- Rocker in a guided trolley's suspension: it joins a drive unit and a castor to one pivot. 300 a year.
- Datum: pivot axis, in the gearbox's flange plane; x outward, y rearward, z up, mm.
- Pivot journal 11.96, from x −51.5 to 5.5; flanged bushes 12 × 14.
- Gearbox on the inboard side at y 110, z 7: 56 diameter, boss 32 × 3, four M5 on a 45 circle. The wheel begins at x 8.
- Castor plate 50 × 50, M5 on 38 × 38, centred at x −23, y −45, top at z 18.
- A 27 mm spring presses down at x −23, y 60, z 22, round a fixed 8 mm bolt with stops above and below.
- Rocks 5.3° each way. A floor cover lies at z −15 ahead of y 55.
- Tyre load 141 N; castor 184 N at y −62 or 229 N at y −28; double for bumps.

One folded piece can hold all four interfaces in line: laser-cut 4 mm S235, then reamed, tapped and zinc plated.

The middle is a channel 54 mm wide, open below. Its two sides hold the bushes in seats 50 mm apart, which resists the twist from the wheel outside them. They are deepest at the pivot. The spring stands on the web, where a 14 mm hole lets the arm swing clear of the bolt.

Forward, the web runs on as a flat tongue with tapped holes, so the castor needs no nuts. Its neck is 38 mm wide: 184 N × 46 mm on 101 mm³ is 84 MPa, or 168 MPa with the load doubled.

Rearward, only the outer side continues, to a round head of 31 mm radius for the gearbox. The channel stops at y 74, 8 mm short of the gearbox. The lower edge rises to z −7 at y 55, to clear the cover at full droop.

The model, in FreeCAD:

```python
"""Left arm. A rocker about the x axis: a channel for bushes, spring and stops, a tongue for the castor, and a head for the gearbox."""

import math
import FreeCAD as App
import Part
from FreeCAD import Vector

SIDES = (1, -1)  # left, right
ENDS = (-1, 1)  # front, rear
CORNERS = [(s, e) for e in ENDS for s in SIDES]
CLEAR = {3: 3.4, 4: 4.5, 5: 5.5, 6: 6.6}  # clearance holes for screws
PANEL_PLAY = 0.3  # the head's bore over the gearbox's boss
CASTOR_SHELF_Z = 61
WHEEL_D = 100
WHEEL_W = 25
TRACK = 268
AXLE_Z = WHEEL_D / 2
COLLAR_L = 8
MOTOR_X = TRACK / 2 - WHEEL_W / 2 - COLLAR_L  # the gearbox's flange
BOSS_D = 32
FLANGE_PCD = 45
PIVOT_Y, PIVOT_Z = -110, 43
ARM_T, ARM_W, ARM_R, ARM_HEAD_R = 4, 54, 12, 31
ARM_WAIST_Z, CHANNEL_END_Y = 36, -36  # the lower edge clears the base plate at full droop, and the channel ends short of the gearbox
ARM_FLANGE, TONGUE_L, TONGUE_R, TONGUE_THREAD = 20, 54, 6, 5  # least depth of the folded sides, and the castor's seat
ARM_X = MOTOR_X + ARM_T - ARM_W / 2
ARM_TOP_Z = CASTOR_SHELF_Z + ARM_T
BUSH = (12, 14, 9, 20, 1)  # bore, seat, length, flange and its thickness
STOP_Y = -50
SEAT_HOLE = 14
WHEEL_WINDOW = (44, 110)
FRONT_CASTOR_Y = 155
CASTOR_PLATE = (50, 50, 2)
CASTOR_HOLES = 38


def four(across, along, x=0, y=0):
    """The corners of a rectangle about (x, y)."""
    return [(x + s * across / 2, y + e * along / 2) for s, e in CORNERS]


TONGUE_HOLES = four(CASTOR_HOLES, CASTOR_HOLES, ARM_X - MOTOR_X, -FRONT_CASTOR_Y - PIVOT_Y)  # on the left arm
FLANGE_HOLES = four(FLANGE_PCD / math.sqrt(2), FLANGE_PCD / math.sqrt(2))


def tangent(point, centre, radius, side):
    """Where a line from the point touches the circle, in the YZ plane."""
    reach = point - centre
    turn = App.Rotation(Vector(1, 0, 0), side * math.degrees(math.acos(radius / reach.Length)))
    return centre + turn.multVec(reach) * (radius / reach.Length)


def outline(points, through):
    """A face bounded by lines through the points, and an arc from the last point back to the first."""
    arc = Part.Arc(points[-1], through, points[0]).toShape()
    return Part.Face(Part.Wire(Part.makePolygon(points).Edges + [arc]))


pivot = Vector(0, 0, 0)
axle, end = Vector(0, -PIVOT_Y, AXLE_Z - PIVOT_Z), CHANNEL_END_Y - PIVOT_Y
castor, inner, top = (ARM_X - MOTOR_X, -FRONT_CASTOR_Y - PIVOT_Y), ARM_T - ARM_W, ARM_TOP_Z - PIVOT_Z
root = top - 2 * ARM_T  # where the bends begin
nose = Vector(0, castor[1] + CASTOR_PLATE[1] / 2 + ARM_T, top - ARM_FLANGE)
tail = Vector(0, end, top - ARM_FLANGE)
waist = Vector(0, -WHEEL_WINDOW[1] / 2 - PIVOT_Y, ARM_WAIST_Z - PIVOT_Z)


def block(inset, radius):
    """A block as long as the channel, inset at its sides and top, with rounded upper edges."""
    bottom = -2 * ARM_R
    box = Part.makeBox(ARM_W - 2 * inset, end - nose.y, top - inset - bottom, Vector(inner + inset, nose.y, bottom))
    edges = [e for e in box.Edges if e.BoundBox.YLength > 1 and e.CenterOfMass.z > root]
    return box.makeFillet(radius, edges)


channel = block(0, 2 * ARM_T).cut(block(ARM_T, ARM_T))

# the sides are deepest at the pivot
side = outline(
    [
        tangent(tail, pivot, ARM_R, -1),
        tail,
        Vector(0, end, top),
        Vector(0, nose.y, top),
        nose,
        tangent(nose, pivot, ARM_R, 1),
    ],
    Vector(0, 0, -ARM_R),
)
side.translate(Vector(-ARM_W, 0, 0))
channel = channel.common(side.extrude(Vector(2 * ARM_W, 0, 0)))

tongue = Part.makeBox(
    ARM_W,
    nose.y - ARM_T - castor[1] + TONGUE_L / 2,
    ARM_T,
    Vector(castor[0] - ARM_W / 2, castor[1] - TONGUE_L / 2, top - ARM_T),
)
tongue = tongue.makeFillet(TONGUE_R, [e for e in tongue.Edges if e.BoundBox.ZLength > 1])
neck = Part.makeBox(
    ARM_W - 4 * ARM_T,
    4 * ARM_T,
    ARM_T,
    Vector(castor[0] - ARM_W / 2 + 2 * ARM_T, nose.y - 2 * ARM_T, top - ARM_T),
)
tongue = tongue.fuse(neck).removeSplitter()
for x, y in TONGUE_HOLES:
    tongue = tongue.cut(Part.makeCylinder(TONGUE_THREAD / 2, ARM_T, Vector(x, y, top - ARM_T)))

head = outline(
    [
        Vector(0, axle.y - math.sqrt(ARM_HEAD_R**2 - (root - axle.z) ** 2), root),
        Vector(0, 0, root),
        tangent(waist, pivot, ARM_R, -1),
        waist,
        tangent(waist, axle, ARM_HEAD_R, 1),
    ],
    axle + Vector(0, ARM_HEAD_R, 0),
).extrude(Vector(ARM_T, 0, 0))
head = head.cut(Part.makeCylinder((BOSS_D + PANEL_PLAY) / 2, ARM_T, axle, Vector(1, 0, 0)))
for u, v in FLANGE_HOLES:
    head = head.cut(Part.makeCylinder(CLEAR[5] / 2, ARM_T, axle + Vector(0, u, v), Vector(1, 0, 0)))

arm = channel.fuse(tongue).removeSplitter()
arm = arm.fuse(head).removeSplitter()
arm = arm.cut(Part.makeCylinder(SEAT_HOLE / 2, ARM_T, Vector(castor[0], STOP_Y - PIVOT_Y, top - ARM_T)))
# seats of the bushes, H7
arm = arm.cut(Part.makeCylinder(BUSH[1] / 2, 2 * ARM_W, Vector(-ARM_W, 0, 0), Vector(1, 0, 0)))

result = arm
Part.show(result)
```
